- Closes one side of a one-pole DC breaker, keeps its levers on their pivots and holds back arc gas.
- Datum: F forward of the rail, U up from the rail's centre, S from the seam towards this part.
- The other half has a pivot post, 3.95 mm thick near its end, at F63.8 U-8.6, up to S6.6. It has four 3.9 mm sleeves up to S4, at F41.4 U±25.4 and F10.3 U±34.8. A 2 mm rivet runs through each of the five.
- The other half also forms the nose (45 mm high, forward of F44) up to S7.9. Behind the shoulders the nose's upper and lower walls run back to F38.5, up to S6.5.
- The other half also forms the back wall that shuts the arc off from the rail, at F0 to F1.3, from U-14.5 to U19, up to S7.9. Its hollow post, 5.3 mm thick at the end, meets this part at S7.5 round the gang hole at F63.6 U-18.7.
- Two 2 mm dowels, at F58.5 U15 and F50 U-14.5, end at S7. The levers on them reach S5, and the handle on the pivot post reaches S5.3.
- The arc chute reaches S7.3. Terminal screws with 7.8 mm heads lie on the seam at U±32.3 and must not fall out forwards.
- The next breaker begins at S9.
- Both halves hook on a 35 x 7.5 mm hat rail. Between them lie the rail clip (2.8 mm thick, up to S7.3, slides 1.8 mm), the terminal cages (up to S6.4), the copper strips (up to S4), the yoke (up to S5.5) and the coil (up to S5.2).
- Arc pressure: 440 N per bar. Live parts inside; 1,000,000 a year.

The part must insulate, resist flame and take rivets, so it is injection moulded in PA6-GF30 V0. The chute ends at S7.3. I put the inside of the wall at 7.5 and the outside at 8.8, which gives 1.3 mm of wall.

Five fits at once would fight each other. A 4.05 mm hole on the pivot post therefore locates the cover. The upper rear sleeve, 69 mm away, squares it in a slot 4.0 mm wide that points at the post. The other three sleeves stand in 4.2 mm holes. The dowels enter countersunk 2.1 mm holes, so they find their way during closing.

Over the nose the cover is only a lid, with a 0.4 mm step that drops inside the other half's walls. Half-wells of 7 mm diameter keep the 7.8 mm screw heads captive. Rivet heads sink into recesses, so the side stays flat against the next unit.

CAD program (build123d, mm):

```python
"""Cover. The base is the other half.

X is -F and Y is U. The part is drawn open toward +Z, with S as -Z; the last line mirrors it, so in the result S is +Z.
"""

from functools import cache
from math import atan2, cos, degrees, radians, sin, tan
from build123d import *

def polar(centre, radius, angle):
    return centre[0] + radius * cos(radians(angle)), centre[1] + radius * sin(radians(angle))


def bearing(start, end):
    return degrees(atan2(end[1] - start[1], end[0] - start[0]))


def both_ends(at):
    return [at, (at[0], -at[1])]


def symmetric(corners):
    """The corners, followed by their mirror images across Y."""
    return corners + [(-x, *rest) for x, *rest in reversed(corners) if x]


SIDE, NOSE_SEAM = 8.8, 7.9
FACE, SHOULDER, BACK = -66.5, -44, 5.5
NOSE, END, HEEL, FOOT = 22.5, 39, 37.5, -19.3
SLOPE, RIDGE, RIDGE_R = (-14, -6.5), (-28, 38.3), 2
RAIL, LIP_SLOT, HOOK = 17.65, 1.2, 1.4  # IEC 60715 hat rail 35 x 7.5
WELL, WELL_D, WELL_H, COLLAR_R = 32.3, 7, 2, (4.8, 4.3)
CHEEK_R, CHEEK_Z, OPENING, SEAL_R, SEAL_D = 7, (5.5, 8.2), 6.2, 5.4, 1.2
SHOULDER_RIVET, REAR_RIVET = (-41.4, 25.4), (-10.3, 34.8)
CASE_RIVETS = both_ends(SHOULDER_RIVET) + both_ends(REAR_RIVET)
RIVET_D, RIVET_SEAT, RECESS_D = 2, 7.6, 4.3
NOTCH = [(SHOULDER - 0.5, 29.7), (-35, 24.7, 2.3), (SHOULDER - 0.5, 22.3)]
GANG_HOLES, GANG_D = [(-63.6, -18.7), (1.8, 33.8)], 1.9
PORT, PANEL, PANEL_SIZE = (-57.6, -13.8), (-48.5, 0), (10.2, 20.8)
STYLE_LINE, GAUGE_X, STRIPPED, GROOVE = [(-16, END + 1), (-16, 32), (-8.3, 28)], -31.8, 11, 0.3
WALL, DRAFT, PAD, SLEEVE_D, SLEEVE_H, LEAD_IN = 1.3, 0.6, 6.6, 3.9, 4, 0.4
FLOOR = SIDE - WALL
CORNER_R, ROOT_R = WALL / 2, WALL / 4  # inside corners of the walls, and roots of the ribs
SHUT_OFF = 3  # draft of the openings in which the mould shuts steel on steel
BOSS_D, SLEEVE_ROOM = 5.7, 0.3  # the handle's post locates the cover, the upper rear sleeve squares it in a slot, and the other sleeves stand free
BARRIER = (-14.5, RAIL + WALL)  # between these heights the base's wall enters a rebate of the cover, and shuts the arc off from the rail
REBATE = (-WALL - 0.25, 0.25, BARRIER[0] - 0.15, BARRIER[1] + 0.15)
LAP_END = -38.5  # the walls of the nose run on to here, behind the seams of the shoulders
PARTITION_X, GUIDE_TOP = -32.6, 17  # wall between arc chamber and mechanism; its slot guides the moving contact
AXLE = (-63.8, -8.6)
JOURNAL_D = 4
LINK_EYE = (-56.5, -3.5)
LATCH_PIN = (-58.5, 15)
TRIP_PIN = (-50, -14.5)
SPRING_SEAT = (-49, 9.8)
PIN_D = 2
PLAY = 0.1
HUB_D = 4.2
HUB_Z = 5
DOWEL_L = 14
STRIP_T, STRIP_W, STRIP_R, STEEL_R, TONGUE, SHELF = 1.2, 8, 1, 0.6, -27.2, 25.3
TONGUE_END = END - WALL - PLAY  # behind the wall, out of a finger's reach
FIXED_PATH = [(TONGUE, TONGUE_END), (TONGUE, SHELF), (-13.1, SHELF), (-2.2, SHELF - 11), (-2.2, -9.8)]
LOWER_PATH = [(TONGUE, -TONGUE_END), (TONGUE, -22.4), (-20.2, -22.4)]
RUNNER_PATH, RUNNER_T = [(-16.8, 11.2), (-20.5, 6.8), (-20.5, -21.3), (-35.3, -21.3)], 1
ADJUSTER = (-33.5, RUNNER_PATH[-1][1] - RUNNER_T / 2, -3.5)  # tip of the calibration screw
BLADE_W = 6
CAGE_W = 8.8
CAGE_H = 9.5
CAGE_TRAVEL = 7
MOUTH_W = 6.7
CAGE_T = 2
CAGE_X, CAGE_Y = TONGUE + STRIP_T / 2 + CAGE_TRAVEL + 0.2, END - 2.2 - CAGE_H / 2
POCKET = CAGE_Y - CAGE_H / 2 - 0.15
GUARD_W = 5.2
HEAD_D = 7.8
SCREW_FLOAT = 0.6
YOKE_PATH = [(-34.5, 6.6), (-21.6, 6.6), (-21.6, -12.1), (-34.5, -12.1)]
YOKE_W = 11
YOKE_LOW, YOKE_HIGH = YOKE_PATH[-1][1] + STRIP_T / 2, YOKE_PATH[0][1] - STRIP_T / 2
COIL_X = -28.8
COIL_R = 4.55
COIL_WIRE, COIL_PITCH, COIL_TURNS = 1.3, 1.38, 10.5  # both leads point forward, the lower one on the base's side
LEAD_LOW, LEAD_HIGH = ((YOKE_LOW + YOKE_HIGH + s * COIL_TURNS * COIL_PITCH) / 2 for s in (-1, 1))
POLE_L = 7
STROKE = 3.2
RESIDUAL_GAP = 0.2
PLUNGER_L = 8.3
TUBE_END = 0.8
TUBE_L = POLE_L + STROKE + RESIDUAL_GAP + PLUNGER_L + TUBE_END
PLATE_L = 16.2
CHUTE = (-11.3, -10)
WRAP_T = 0.5
WRAP_LOW = 1.25
CHUTE_LOW, CHUTE_HIGH = CHUTE[1] - WRAP_LOW - WRAP_T / 2 - PLAY, CHUTE[1] + PLATE_L + PLAY
MAGNET_T = 2
CLIP_T = 2.8
CLIP_TAB = 3.5
CLIP_NOSE, CLIP_TRAVEL, CLIP_BAR = 4, 1.8, (FOOT - WALL, FOOT - WALL - 2.2)
WEDGE_L = 2.2
WEDGE_H = 0.6
CLIP_RAMP = [(6.4, -34.1), (CLIP_TAB + 0.3, -36.7)]
CLIP_GROOVE, WEDGE_GROOVE, CLIP_GUIDE = (LIP_SLOT - 0.1, LIP_SLOT + CLIP_T + 0.15), LIP_SLOT - WEDGE_H - 0.15, CLIP_NOSE + 0.2
CUT, STANDING = Mode.SUBTRACT, (Align.CENTER, Align.CENTER, Align.MIN)


def outline(corners):
    """A face through corners (x, y) or (x, y, radius)."""
    with BuildSketch() as sketch:
        Polygon(*[corner[:2] for corner in corners], align=None)
        for x, y, *radius in corners:
            if radius:
                fillet(sketch.vertices().sort_by_distance((x, y, 0))[0], *radius)
    return sketch.face()


def band(path, thickness, radius):
    """The section of a strip bent along a centre line, with that inside radius."""
    with BuildSketch() as sketch:
        with BuildLine():
            FilletPolyline(*path, radius=radius + thickness / 2)
        trace(line_width=thickness)
    return sketch.face()


def drafted(face, z0, z1, mode=Mode.ADD, angle=DRAFT):
    """Extrudes a face from z0 to z1, narrowing by the mould's draft."""
    solid = Solid.extrude(Pos(Z=z0) * face, (0, 0, z1 - z0))
    sides = solid.faces().filter_by(Plane.XY, reverse=True)
    add(solid.draft(sides, Plane((0, 0, z0), z_dir=(0, 0, z1 - z0)), angle), mode=mode)


def rectangle(x0, x1, y0, y1):
    return outline([(x0, y0), (x1, y0), (x1, y1), (x0, y1)])


def block(x0, x1, y0, y1, z0, z1, mode=Mode.ADD, angle=DRAFT):
    drafted(rectangle(x0, x1, y0, y1), z0, z1, mode, angle)


def hollow_out(face, rim):
    """Hollows a case half from its rim down; walls and floor meet in a round."""
    with BuildPart() as room:
        drafted(face, rim, -FLOOR)
        fillet(room.edges().group_by(Axis.Z)[0], CORNER_R)
    add(room.part, mode=CUT)


def rib(face, top):
    """Stands on the floor of a case half, with a round at its root."""
    with BuildPart() as rooted:
        drafted(face, -FLOOR, top)
        rod((0, 0), 4 * END, -SIDE, -FLOOR)
        fillet(rooted.faces().filter_by(Plane.XY).sort_by(Axis.Z)[1].inner_wires().edges(), ROOT_R)
        split(bisect_by=Plane.XY.offset(-FLOOR))
    add(rooted.part)


def post(at, d, z0, z1, mode=Mode.ADD):
    with Locations(Plane((*at, (z0 + z1) / 2), z_dir=(0, 0, z1 - z0))):
        Cone(d / 2, d / 2 - abs(z1 - z0) * tan(radians(DRAFT)), abs(z1 - z0), mode=mode)


def rod(at, d, z0, z1, mode=Mode.ADD):
    with Locations((*at, z0)):
        Cylinder(d / 2, z1 - z0, align=STANDING, mode=mode)


def bore(at, d, z0, z1):
    rod(at, d, z0, z1, CUT)


def lead_in(at, d, z):
    """Countersinks a hole that opens upward at z."""
    with Locations((*at, z - LEAD_IN)):
        Cone(d / 2 - LEAD_IN, d / 2 + LEAD_IN, 2 * LEAD_IN)


def turned(profile):
    with BuildPart() as piece:
        with BuildSketch(Plane.XZ):
            add(outline(profile))
        revolve()
    return piece.part


@cache
def case_blank(nose_rim):
    """The solid outside of a case half; the walls of its nose rise to nose_rim."""
    with BuildPart() as blank:
        drafted(outline([(SHOULDER + 1, NOSE), (FACE, NOSE, 2.2), (FACE, -NOSE, 2.2), (SHOULDER + 1, -NOSE)]), nose_rim, -SIDE)
        fillet(blank.edges().group_by(Axis.Z)[0].sort_by(Axis.X)[:-1], SIDE - NOSE_SEAM)
        drafted(nose_room(PLAY), -NOSE_SEAM, -FLOOR)
        block(SHOULDER - 0.1, 0, -END, END, SIDE, 0, CUT)
        with BuildSketch(mode=Mode.PRIVATE) as body:
            add(outline([(SHOULDER, END, 0.4), (SLOPE[0], END, 3), (SLOPE[1], HEEL), (BACK, HEEL, 1), (BACK, RAIL - HOOK, 2),
                         (LIP_SLOT + 0.2, RAIL - HOOK, 0.4), (LIP_SLOT, RAIL), (0, RAIL), (0, FOOT), (BACK - 2, FOOT), (BACK, FOOT - 2),
                         (BACK, -HEEL, 1), (SLOPE[1], -HEEL), (SLOPE[0], -END, 3), (SHOULDER, -END, 0.4)]))
            with Locations(both_ends(RIDGE)):
                Circle(RIDGE_R)
        drafted(body.face(), 0, -SIDE)
        block(-1, BACK - 2, FOOT - 1, -RAIL, 0, -5.5)  # lower wall of the rail recess
        collar = turned([(0, -0.2), (COLLAR_R[0], -0.2), (COLLAR_R[1], WELL_H, 0.6), (0, WELL_H)])
        add([Pos(at) * Rot(Y=-90) * collar for at in both_ends((SHOULDER, WELL))])
        with Locations([(SHOULDER, s * WELL, 5) for s in (1, -1)]):
            Box(10, 10, 10, mode=CUT)
        with BuildPart() as cheek:
            with BuildSketch(Plane.XY.offset(-CHEEK_Z[1])):
                with Locations(AXLE):
                    Circle(CHEEK_R)
                with Locations((FACE + WALL + 2 * PLAY, AXLE[1])):
                    Rectangle(CHEEK_R, 2 * OPENING - 0.1, align=(Align.MAX, Align.CENTER), mode=Mode.INTERSECT)
            extrude(amount=CHEEK_Z[1] - CHEEK_Z[0])
            chamfer(cheek.edges().filter_by(GeomType.CIRCLE).sort_by(Axis.Z)[0], 0.4)
    return blank.part


def nose_room(gap=0):
    front, back, side = FACE + WALL + gap, SHOULDER + WALL + 2, NOSE - WALL - gap
    return outline([(back, side), (front, side, 1), (front, -side, 1), (back, -side)])


@cache
def case_ribs():
    """Ribs, pads and bosses that stand on the floor of each half."""
    front, back = SHOULDER + WALL - 0.5, CAGE_X + CAGE_T + 0.05
    with BuildPart() as ribs:
        for s in (1, -1):  # terminal pocket, cage guide and pad behind the shoulder's notch
            rib(rectangle(front + 2.5, back + 1, s * (POCKET - 1.2), s * POCKET), 0)
            rib(rectangle(back, back + WALL, s * (POCKET - 1.2), s * (END - 0.5)), 0)
            rib(rectangle(front, back + 1, s * WELL - 0.5, s * WELL + 0.5), -CAGE_W / 2 - CAGE_T - 0.3)
            rib(rectangle(TONGUE - 2, TONGUE + 2, s * (TONGUE_END - 0.6), s * (END - 0.5)), 0)  # seat of the strip's end
            rib(rectangle(back + 0.5, REAR_RIVET[0] - 1.5, s * (END - 6.2), s * (END - 5)), 0)  # shuts in the cage's guard
            drafted(outline([(front, s * 30.2), (-32.3, s * 24.7, 3.3), (front, s * 21.7)]), -FLOOR, -PAD)
        for at in [AXLE, *both_ends(REAR_RIVET)]:
            post(at, RECESS_D + 1.8, -FLOOR, -PAD)
        post(PORT, 7.4, -FLOOR, -PAD)
        for at in [*CASE_RIVETS, GANG_HOLES[1]]:
            post(at, BOSS_D, -FLOOR, 0)
        for s in (1, -1):
            block(SHOULDER - 1, front - 0.2, s * NOSE, s * END, 1, -SIDE, CUT)
        # Partition with the blade's guide, and keeper of the core tube
        guide, tube_top = -BLADE_W / 2 - 0.25, YOKE_LOW + TUBE_L + PLAY
        rib(band([(PARTITION_X, GUIDE_TOP + 1), (PARTITION_X, tube_top + 0.5), (COIL_X + 1.5, tube_top + 0.5)], 1, 0.5), guide)
        rib(rectangle(PARTITION_X - 0.6, PARTITION_X + 0.6, GUIDE_TOP, POCKET - 0.5), 0)
        # Seat of the yoke, wall of the gas duct and wall behind the fixed runner
        rib(rectangle(-23.6, -19.8, YOKE_LOW - 2.4, YOKE_HIGH + 2.4), -4.2)
        rib(rectangle(-19.6, -18.4, 0.5 - POCKET, CHUTE_LOW), 0)
        rib(band([(back + 0.5, SHELF + 1.4), (-12.3, SHELF + 1.4), (-0.7, SHELF - 10.2)], 1.2, 2), 0)
        block(-WALL / 2, WALL, 0, RAIL, 1, -SIDE, CUT)  # it ends within the back wall
        # Pocket of the chute and ledge of the fixed runner
        rib(rectangle(-20.5, -1, CHUTE_LOW - 1.1, CHUTE_LOW), -4.5)
        rib(rectangle(-19.5, -1, CHUTE_HIGH, CHUTE_HIGH + 1), MAGNET_T - FLOOR)
        rib(rectangle(-2.7, -1, CHUTE_LOW, FIXED_PATH[3][1]), -STRIP_W / 2 - 0.15)
        rib(rectangle(-2.7, -1, CHUTE_LOW - 1.1, CHUTE[1] - 0.05), 0)
    return ribs.part


@cache
def case_hollows():
    """What is cut from the inside of each half."""
    with BuildPart() as hollows:
        with BuildSketch(Plane.ZY):  # the clip's groove with its stops and ramps
            add(outline(symmetric([(CLIP_GUIDE, 0), (CLIP_GUIDE, CLIP_BAR[0]), (FLOOR, CLIP_BAR[0]), (FLOOR, CLIP_BAR[1] - CLIP_TRAVEL),
                                   (CLIP_RAMP[0][0], CLIP_BAR[1] - CLIP_TRAVEL), *CLIP_RAMP, (CLIP_RAMP[1][0], -END)])))
        extrude(amount=-BACK)
        block(*CLIP_GROOVE, -END - 1, 1, 0, -SIDE, Mode.INTERSECT)
        block(WEDGE_GROOVE, LIP_SLOT + 1, -RAIL - WEDGE_L - 0.2, 1 - RAIL, 0, -CLIP_GUIDE)
        with Locations(both_ends((SHOULDER, WELL))):
            Cylinder(WELL_D / 2, 2 * WELL_H + 1, rotation=(0, 90, 0))
        with Locations(both_ends((SHOULDER + WALL - SCREW_FLOAT, WELL))):  # room for the screw's dome
            Cone(WELL_D / 2 + PLAY, HEAD_D / 2 + 0.4, SCREW_FLOAT + PLAY, rotation=(0, 90, 0), align=STANDING)
        for s, path in ((1, FIXED_PATH), (-1, LOWER_PATH)):  # wire mouth, and slots of the strip and the guard
            block(TONGUE + STRIP_T / 2 + PLAY, CAGE_X - 0.2, s * (END - 2.5), s * (END + 2), 0, -MOUTH_W / 2, angle=SHUT_OFF)
            drafted(band([(TONGUE, path[0][1] + s * 0.3), path[1], (TONGUE + 2.5, path[1][1])], STRIP_T + 0.7, STRIP_R - 0.35), 0, -STRIP_W / 2 - 0.05, angle=2)
            block(CAGE_X + CAGE_T - 1, CAGE_X + CAGE_T + 2, s * (END - 5), s * (END - 1.9), 0, -GUARD_W / 2 - 0.4)
        drafted(band(YOKE_PATH, STRIP_T + 2 * LEAD_IN, STEEL_R - LEAD_IN), -4.1, -YOKE_W / 2 - 0.05, angle=12)
        block(YOKE_PATH[1][0] - 0.6, YOKE_PATH[1][0] + 0.6, YOKE_LOW + 2, YOKE_HIGH - 2, -5, -FLOOR)  # cores out the yoke's seat
        block(-6.3, -1.2, -END, 2 - HEEL, 0, -6, angle=SHUT_OFF)  # gas vent
    return hollows.part


@cache
def side_recesses():
    """What is sunk into the outside of each half. The base's side repeats the cover's."""
    with BuildPart() as recesses:
        for s in (1, -1):
            drafted(outline([(x, s * y, *radius) for x, y, *radius in NOTCH]), -SIDE, -RIVET_SEAT)
        for at in [AXLE, *both_ends(REAR_RIVET)]:
            post(at, RECESS_D, -SIDE, -RIVET_SEAT)
        with Locations([(*at, -SIDE) for at in GANG_HOLES]):
            Cone(1.45, 0.8, 0.6, align=STANDING)
        with BuildSketch(Plane.XY.offset(-SIDE)):  # blind on a single pole: the mould opens this port only for ganged poles
            with Locations(Location(PORT, 27)):
                RegularPolygon(2.9, 6, rotation=30)
                Rectangle(1.2, 6, mode=CUT)
        extrude(amount=1)
        with BuildSketch(Plane.XY.offset(-SIDE)):  # its ring, label panel, style line and strip-length gauge
            with Locations(PORT):
                Circle(4.7)
                Circle(4.7 - GROOVE, mode=CUT)
            with Locations(PANEL):
                RectangleRounded(*PANEL_SIZE, 1)
            add(band(STYLE_LINE + [(x, -y) for x, y in reversed(STYLE_LINE)], GROOVE, 5))
            for depth, width, height in ((STRIPPED, GROOVE, 12), (STRIPPED, 12, GROOVE), (5, 1.2, GROOVE)):
                with Locations((GAUGE_X, END - depth)):
                    Rectangle(width, height, align=Align.MIN)
            with Locations((GAUGE_X + 7.3, END - STRIPPED)):  # the bared wire on the gauge
                Rectangle(2.8, 7.5, align=(Align.CENTER, Align.MIN))
        extrude(amount=0.25)
    return recesses.part


def case_half(nose_rim):
    """What base and cover have in common, open toward +Z."""
    with BuildPart() as half:
        add(case_blank(nose_rim))
        hollow_out(outline([(SHOULDER + WALL, END - WALL, 1), (SLOPE[0], END - WALL), (SLOPE[1], HEEL - WALL), (BACK - WALL, HEEL - WALL, 2),
                            (BACK - WALL, RAIL + WALL, 1), (-WALL, RAIL + WALL), (-WALL, FOOT), (-0.2, FOOT - WALL), (-0.2, WALL - HEEL, 0.8),
                            (SLOPE[1], WALL - HEEL), (SLOPE[0], WALL - END), (SHOULDER + WALL, WALL - END, 1)]), 0)
        hollow_out(nose_room(), NOSE_SEAM)
        add(case_ribs())
        add([case_hollows(), side_recesses()], mode=CUT)
        bore(polar(AXLE, SEAL_R, 180), SEAL_D, -SIDE, 0)  # a wire through here locks the handle
    return half.part


def lead_rest(y):
    """A rib beside a lead of the coil, which keeps it from turning."""
    block(COIL_X - 3, COIL_X - 1, y - 0.55, y + 0.55, -FLOOR, -COIL_R - COIL_WIRE / 2 - 0.15)


with BuildSketch() as slot, Locations(REAR_RIVET):  # points at the handle's post
    SlotCenterToCenter(SLEEVE_ROOM, SLEEVE_D + PLAY, rotation=bearing(AXLE, REAR_RIVET))
with BuildPart() as cover:
    add(case_half(-NOSE_SEAM))
    with BuildPart():  # keepers of the handle, the levers, the link, the coil, the main spring and the calibration nut
        post(AXLE, JOURNAL_D + 2, -PAD, -CHEEK_Z[0])
        for at in (LATCH_PIN, TRIP_PIN):
            post(at, HUB_D, -FLOOR, -HUB_Z - 0.15)
        block(LINK_EYE[0] - 2.6, LINK_EYE[0] - 1.2, -8, -2.5, -FLOOR, -CHEEK_Z[0] - PLAY)
        lead_rest(LEAD_HIGH)
        block(SPRING_SEAT[0] - 0.6, SPRING_SEAT[0] + 0.6, NOSE - 3.2, NOSE - WALL - 0.2, -FLOOR, -2.5)
        block(ADJUSTER[0] - 0.6, ADJUSTER[0] + 0.6, 0.5 - POCKET, 3 - POCKET, -FLOOR, 0.3)
    with BuildPart(mode=CUT):
        block(*REBATE, 0, -NOSE_SEAM)
        for s in (1, -1):
            block(SHOULDER - 1, LAP_END + 0.3, s * (NOSE - 2), s * (NOSE + 0.05), 0, -PAD)
        for at in GANG_HOLES:
            post(at, GANG_D, 0, -SIDE)
        drafted(slot.face(), 0, -SLEEVE_H - PLAY)
        for at in CASE_RIVETS:
            if at != REAR_RIVET:
                post(at, SLEEVE_D + SLEEVE_ROOM, 0, -SLEEVE_H - PLAY)
        for at in [AXLE, *CASE_RIVETS]:
            post(at, RIVET_D + 0.25, 0, -SIDE)
        rod(AXLE, JOURNAL_D + 0.05, -PAD, 0)
        for at in (LATCH_PIN, TRIP_PIN):
            rod(at, PIN_D + PLAY, -DOWEL_L / 2 - 0.2, 0)
            lead_in(at, PIN_D + PLAY, -HUB_Z - 0.15)

result = cover.part.mirror(Plane.XY)
```
